- The fixed nut of a hand-turned valve: a rising stem screws through it. Zero is the top face of the cover it sits on.
- Cover: M17 x 1 tapped hole, threaded from zero to -10. The nut must come out for service, yet never turn with the stem.
- Stem: stainless, 7/16-12 Acme, right hand, 11.11 outside.
- End stop: at full lift a flat bronze ring, 15.6 outside and 11.2 bore, must meet the nut at -9.5.
- The space below changes by about 11 cm³ each stroke and must breathe to the room.
- Load: 1,030 N up when closing, 740 N on its end face at the stop, with 1.5 N m on the stem.
- Height: 10 above the cover, under the knob.
- Greased, room air, up to 150 °C. Annual quantity 800.

Bronze CuSn12 runs on a stainless stem without galling. The nut is turned from hexagon bar, with both threads cut in one chucking so that the stem runs true.

The head is 19.05 across flats, for a 3/4 inch spanner, and 5 high. The M17 x 1 shank is 9.5 long, so its end face is also the stop. A 15.6 relief under the head lets the shoulder seat. Tightened to 12 N m, the shoulder is clamped with about 12 / (0.2 x 0.017) = 3,500 N, over three times the thrust, and the torque is eight times what the stem can apply.

The Acme thread runs through all 14.5, with 1.25 chamfers at both mouths.

For breathing, a groove 2.5 wide runs along the shank and 0.8 up into the head, so it opens above the cover. Its floor is 7.3 from the axis and leaves 1.6 of metal outside the Acme root.

CAD program (CadQuery, mm):

```python
"""Drive nut."""

from math import cos, radians, tan
import cadquery as cq

EDGE = 0.3  # how far the thread's groove profile reaches into the open bore, on diameter
ACME_D, PITCH, ACME_ANGLE = 11.11, 25.4 / 12, 29
ACME_CLEAR, ACME_TIP = 0.125, 0.8  # clearance and width at the roots
NUT_BORE_D, NUT_ROOT_D = 9, ACME_D + 2 * ACME_CLEAR
NUT_AF = 19.05
NUT_H = 5
NUT_CORNER_D = NUT_AF / cos(radians(30))
NUT_CROWN = (NUT_CORNER_D - NUT_AF) / 2 * tan(radians(30))
MOUNT_D = 17
MOUNT_L = 9.5
NUT_RELIEF_D, NUT_RELIEF, NUT_MOUTH = 15.6, 1.5, 1.25
VENT_W, VENT_FLOOR, VENT_TOP = 2.5, 7.3, 0.8  # a groove along the nut and out under its head lets the space below breathe


def acme_turn(root_d, open_d):
    """One turn of the thread's groove, which starts on +x at z = 0."""
    wide = ACME_TIP + abs(open_d - root_d) * tan(radians(ACME_ANGLE / 2))
    path = cq.Wire.makeHelix(PITCH, PITCH, root_d / 2)
    return (
        cq.Workplane("XZ")
        .polyline([(root_d / 2, -ACME_TIP / 2), (open_d / 2, -wide / 2), (open_d / 2, wide / 2), (root_d / 2, ACME_TIP / 2)])
        .close()
        .sweep(path, isFrenet=True)
    )


groove = acme_turn(NUT_ROOT_D, NUT_BORE_D - EDGE)
head = (
    cq.Workplane("XZ")
    .polyline([(0, 0), (NUT_CORNER_D / 2, 0), (NUT_CORNER_D / 2, NUT_H - NUT_CROWN), (NUT_AF / 2, NUT_H), (0, NUT_H)])
    .close()
    .revolve(360, (0, 0, 0), (0, 1, 0))
    .intersect(cq.Workplane("XY").polygon(6, NUT_CORNER_D).extrude(NUT_H))
)
relief = cq.Workplane("XY").circle(NUT_RELIEF_D / 2).extrude(-NUT_RELIEF)
mount = (
    cq.Workplane("XY", origin=(0, 0, -MOUNT_L))
    .circle(MOUNT_D / 2)
    .extrude(MOUNT_L - NUT_RELIEF)
    .faces("<Z")
    .edges()
    .chamfer((MOUNT_D - NUT_RELIEF_D) / 2)
)
vent = (
    cq.Workplane("XZ", origin=(0, VENT_FLOOR, -MOUNT_L))
    .slot2D(2 * (MOUNT_L + VENT_TOP), VENT_W, 90)
    .extrude(-NUT_AF)
)

nut = (
    head.union(relief)
    .union(mount)
    .faces("<Z")
    .workplane(origin=(0, 0, -MOUNT_L))
    .hole(NUT_BORE_D)
    .faces("<Z or >Z")
    .edges(cq.selectors.RadiusNthSelector(0))
    .chamfer(NUT_MOUTH)
    .cut(vent)
)
for k in range(-int(MOUNT_L / PITCH) - 2, int(NUT_H / PITCH) + 1):
    nut = nut.cut(groove.translate((0, 0, k * PITCH)))

result = nut
```
